- Insulates a power supply's live circuit board from its steel case, and helps to guide the cooling air.
- Datum: case's outer front lower left corner; x across, y inward, z up.
- Steel: floor z 1, roof z 37.5, left flange x 2, right wall x 85.4 with a latch leaf to x 84.4 and the leaf's rivets to x 83.9.
- Board: x 3.2 to 82.6, underside z 8; parts up to z 34.7.
- Standoffs, 5.4 mm, at (x, y) 9.5, 28.5; 78, 14; 11, 182; 78, 177; 78, 85.5; 16.5, 106. Their M3 screws, with 5.5 mm heads, are all driven from above with this piece in place, the last two through it.
- Sprung contacts 4.4 wide lie under the roof at x 8.8 and 71.2, y 42 to 64.3. They are welded at their front ends; their free rear ends dip when pressed.
- Air flows toward the front. A finned heat sink with its transistors fills x 25 to 48, y 31 to 81; the lane left of it is empty and steals its air.
- 72 V, V-0; 50,000 a year.

Beside the board only 1.2 mm is free on the left, and 1.3 mm at the latch leaf's rivets on the right, so the insulation has to be film: V-0 polycarbonate, 0.4 mm thick. It is cut on a steel-rule die and folded warm, which needs only cheap tooling.

The film wraps the board as a sleeve from y 34 to 177. The floor runs on past both ends, under nearly all of the board inside the case. It has 6 mm holes for the standoffs, which also keep it in place. Two 6.5 mm holes in the top let the screwdriver through. The screw at 78, 177 needs a third: the top ends right over its middle and would otherwise cover half of its head. This 6.5 mm hole is centred on the screw too, so it is a half-round notch in the top's edge.

The sprung contacts need windows in the top. I make the left one wider and fold its film down instead of cutting it out. This flap is 18.5 mm wide, hangs at y 70 and reaches down to z 22. It half closes the empty lane, so that more air must take the way through the fins. Its effect on temperature is still to be tested.

The part in OpenSCAD (millimetres):

```openscad
// Liner. Insulating film round the electronics.

$fn = 96;

LENGTH = 190.5;
SHEET = 1.0;
BEND = 0.8;
SEAM = 0.3;
CORNER = SHEET + BEND;
NICK = CORNER + SHEET / 2; // keeps the floor film clear of the bend at the case's rear
FINGER_X = [8.8, 71.2];
FINGER_Y = 58;
FINGER_WIDTH = 4.4;
BLOCK_BACK = 3;
BOARD_X = [3.2, 82.6];
FAN_NOTCH = [44, 24];
MIDDLE_SCREWS = [[78, 85.5], [16.5, 106]];
REAR_SCREWS = [[11, 182], [78, 177]];
BOARD_SCREWS = concat([[9.5, 28.5], [78, 14]], REAR_SCREWS, MIDDLE_SCREWS);
STANDOFF = 5.4;
LINER_SHEET = 0.4;
LINER_BEND = 0.8;
LINER_Y = [34, 177];
LINER_TOP = 37.1;
// turns the air from the free lane into the heat sink's fins
BAFFLE_X = [6, 24.5];
BAFFLE_Y = 70;
BAFFLE_Z = 22;

eps = 0.01;

m = LINER_SHEET / 2;
left = 2 * SHEET + SEAM + m;
right = BOARD_X[1] + 0.6;
floor = SHEET + m;
top = LINER_TOP - m;
x = [left + 1, right - 1];
dip = [FINGER_Y - 14, BAFFLE_Y + 2];

function span(middle, size) = [middle - size / 2, middle + size / 2];

// A quarter circle, counterclockwise from the given angle.
function arc(centre, r, start) =
    let (steps = $fn / 4)
    [for (i = [0 : steps])
        let (a = start + 90 * i / steps)
        centre + r * [cos(a), sin(a)]];

// A box between limits.
module block(x, y, z) {
    translate([x[0], y[0], z[0]])
        cube([x[1] - x[0], y[1] - y[0], z[1] - z[0]]);
}

// A rectangle between limits, rounded at all corners but the top right.
module wrap_section(x, z, r) {
    polygon(concat(
        [[x[1], z[1]]],
        arc([x[0] + r, z[1] - r], r, 90),
        arc([x[0] + r, z[0] + r], r, 180),
        arc([x[1] - r, z[0] + r], r, 270)
    ));
}

// A rectangle between limits, rounded at the top front corner.
module baffle_section(y, z, r) {
    polygon(concat(
        [[y[0], z[0]], [y[1], z[0]], [y[1], z[1]]],
        arc([y[0] + r, z[1] - r], r, 90)
    ));
}

// the wrap, open at its top right corner
module wrap() {
    translate([0, LINER_Y[1], 0])
        rotate([90, 0, 0])
            linear_extrude(LINER_Y[1] - LINER_Y[0])
                difference() {
                    wrap_section([left - m, right + m], [floor - m, top + m],
                                 LINER_BEND + LINER_SHEET);
                    wrap_section([left + m, right - m], [floor + m, top - m],
                                 LINER_BEND);
                    translate([right - 0.5, top - 1])
                        square([1.5, 2]);
                }
}

module floor_film() {
    front = [
        [x[0], FAN_NOTCH[1] - 1.5],
        [FAN_NOTCH[0], FAN_NOTCH[1] - 1.5],
        [FAN_NOTCH[0], BLOCK_BACK],
        [x[1], BLOCK_BACK]
    ];
    translate([0, 0, SHEET])
        linear_extrude(LINER_SHEET)
            polygon(concat(front, [[x[1], LENGTH - NICK], [x[0], LENGTH - NICK]]));
}

module baffle() {
    translate([BAFFLE_X[0], 0, 0])
        rotate([90, 0, 90])
            linear_extrude(BAFFLE_X[1] - BAFFLE_X[0])
                difference() {
                    // runs into the top film by eps
                    baffle_section([BAFFLE_Y - m, dip[1] + eps], [BAFFLE_Z, top + m],
                                   LINER_BEND + LINER_SHEET);
                    baffle_section([BAFFLE_Y + m, dip[1] + 2 * eps], [BAFFLE_Z - eps, top - m],
                                   LINER_BEND);
                }
}

module liner() {
    difference() {
        union() {
            wrap();
            floor_film();
        }

        for (p = BOARD_SCREWS)
            translate([p[0], p[1], SHEET - eps])
                cylinder(d = STANDOFF + 0.6, h = SHEET + eps);

        // for the screwdriver; the rear one notches the top's edge
        for (p = concat(MIDDLE_SCREWS, [REAR_SCREWS[1]]))
            translate([p[0], p[1], LINER_TOP - SHEET])
                cylinder(d = 6.5, h = SHEET + eps);

        // windows under the sprung contacts; the left one gives the baffle
        for (window = [[BAFFLE_X[0] - 1.5, BAFFLE_X[1] + 1.5],
                       span(FINGER_X[1], FINGER_WIDTH + 2.6)])
            block(window, dip, span(top, LINER_SHEET + 2 * eps));
    }
    baffle();
}

liner();
```
